- Backs an upright seam between two plastic shell parts on each side of a robot, and takes the screws of both. 4,000 a year, one design for both sides.
- Datum: on the deck's underside, where the shell's inner face meets that plane, at the seam. x points outward, y along the shell, z up.
- Deck: steel, with M4 threads at x = -28, y = ±12.
- Shell wall: 3 mm plastic, leaning outward by 1.9° on its way down. M4 screws come in from outside at y = ±12, 24 and 76 mm down the wall, two into each shell part.
- Load: a knock of 100 N on the wall.
- A 16 mm post stands at (-34, -34) on one side of the robot and at (-34, 34) on the other.
- More than 25 mm below the deck, a tyre works inward of x = -6.
- Dry indoors.

The seam needs a flat, stiff strip behind both edges and a foot on the deck, which is one bend in a laser-cut blank. I choose 3 mm mild steel, zinc plated: it holds about four turns of an M4 thread, so the shell's screws need no nuts where no hand can reach.

The leg is bent to the wall's 1.9° lean and lies flat on the plastic, so tightening the screws doesn't pull the wall out of line. It ends 84 mm down, 8 mm past the lower screws, and stays outside the tyre.

At 44 mm wide it gives each shell part 22 mm of backing and still misses the post by nearly 4 mm. The foot is 36 mm long, with 4.5 mm holes for some adjustment at the deck. Everything is symmetrical about the seam, so the same bracket turns round for the other side.

CAD program (CadQuery, mm):

```python
"""Cover bracket."""

import math
import cadquery as cq

SIDES = (-1, 1)
CLEAR = {2: 2.4, 3: 3.4, 4: 4.5, 5: 5.5, 6: 6.6}  # clearance holes, ISO 273 medium
BRACKET = 3  # thickness of the steel sheet
BASE_FOOT = 70
BASE_SHOULDER = 221
BASE_LEAN = 5
BASE_TILT = math.atan2(BASE_LEAN, BASE_SHOULDER - BASE_FOOT)
CLEAT_W, CLEAT_FOOT, CLEAT_PITCH, CLEAT_DROPS = 44, 36, 24, (24, 76)  # a bracket under each side of the deck backs the seam

SIN, COS = math.sin(BASE_TILT), math.cos(BASE_TILT)
CLEAT_FACE = cq.Plane(origin=(0, 0, 0), xDir=(SIN, 0, -COS), normal=(COS, 0, SIN))  # x runs down the wall, and z out of it
CLEAT_SEATS = [(drop, s * CLEAT_PITCH / 2) for s in SIDES for drop in CLEAT_DROPS]
CLEAT_HOLES = [(8 - CLEAT_FOOT, s * CLEAT_PITCH / 2) for s in SIDES]

# middle line of the leg, from the bend to its foot
leg = [(drop * math.tan(BASE_TILT) - BRACKET / 2, -drop) for drop in (BRACKET / 2, CLEAT_DROPS[1] + 8)]
(bend_x, bend_z), (foot_x, foot_z) = leg
half = BRACKET / 2
mitre = half * math.tan((math.pi / 2 - BASE_TILT) / 2)
outer = (bend_x + mitre, bend_z + half)
inner = (bend_x - mitre, bend_z - half)

bracket = (
    cq.Workplane("XZ")
    .polyline([
        (-CLEAT_FOOT, 0),
        outer,
        (foot_x + half * COS, foot_z + half * SIN),
        (foot_x - half * COS, foot_z - half * SIN),
        inner,
        (-CLEAT_FOOT, -BRACKET),
    ])
    .close()
    .extrude(CLEAT_W / 2, both=True)
)

# bent with an inside radius of the sheet's thickness
bracket = bracket.edges(cq.selectors.NearestToPointSelector((outer[0], 0, outer[1]))).fillet(2 * BRACKET)
bracket = bracket.edges(cq.selectors.NearestToPointSelector((inner[0], 0, inner[1]))).fillet(BRACKET)

bracket = (
    bracket.faces(">Z")
    .workplane(origin=(0, 0, 0))
    .pushPoints(CLEAT_HOLES)
    .hole(CLEAR[4])
)

seats = (  # tapped
    cq.Workplane(CLEAT_FACE)
    .pushPoints(CLEAT_SEATS)
    .circle(4 / 2)
    .extrude(2 * BRACKET, both=True)
)

result = bracket.cut(seats)
```
